A 440 mm dome shade of about 1 kg rests on a single support at its centre. That support must hold it level, and connect it to earth. Heights are from the crown's inner face.

- A vertical M10 × 1 threaded tube passes through the support and the crown. A nut, 16 mm across flats, locks the support from below.
- The crown is aluminium, 1.2 mm thick, with a 10.5 mm hole. Its flat is 36 mm across, and bare metal inside.
- A knob above clamps the crown down finger-tight, through a 13.5 mm washer.
- A toothed spring washer, 18 mm outside, must press on the crown. It is 2 mm high when free and 1 mm when squeezed.
- The shade must not turn when its knob is unscrewed.
- Wiring housing and nuts leave 29.8 mm of free height below the crown.
- Yearly need: 1,500.

Levelling a wide dome from a small flat calls for the widest seat that fits, so the flange is 34 mm across on the 36 mm flat. It is 3 mm thick. Below it an 18 mm hub brings the height to 10 mm and gives 9 mm of M10 × 1 thread, which keeps the seat square on the tube.

The top has a recess 18.5 mm across and 1 mm deep for the toothed washer. Clamping has to squeeze the washer flush, so that the crown rests metal on metal on the flange while the teeth spring against it; whether a finger-tight knob does so is to be tested. They bite the bare aluminium, which earths the shade and keeps it from turning.

Free-cutting steel is turned and tapped from bar, then faced and recessed in a second set-up. Zinc plating keeps the surface conductive. The hub's lower edge has a 0.5 mm chamfer.

The model, in FreeCAD:

```python
"""Shade seat. Threaded M10 x 1 on the tube; a toothed washer in its recess bites the bare crown, and keeps the shade earthed and from turning.
z = 0 is the hub's lower face; the crown's inner face lies at z = 10"""

import FreeCAD as App
import Part
from FreeCAD import Vector

EDGE = 0.5
LAMP_D = 10
TOOTHED_T = 1
SEAT_D = 34
SEAT_T = 3
SEAT_HUB_D = 18
SEAT_H = 10
SEAT_RECESS_D = 18.5

hub = Part.makeCylinder(SEAT_HUB_D / 2, SEAT_H)
hub = hub.makeChamfer(EDGE, [e for e in hub.Edges if e.BoundBox.ZMax < EDGE])
flange = Part.makeCylinder(SEAT_D / 2, SEAT_T, Vector(0, 0, SEAT_H - SEAT_T))
bore = Part.makeCylinder(LAMP_D / 2, SEAT_H + 2, Vector(0, 0, -1))
recess = Part.makeCylinder(SEAT_RECESS_D / 2, TOOTHED_T + 1, Vector(0, 0, SEAT_H - TOOTHED_T))

seat = hub.fuse(flange).cut(bore).cut(recess).removeSplitter()

result = seat
Part.show(result)
```
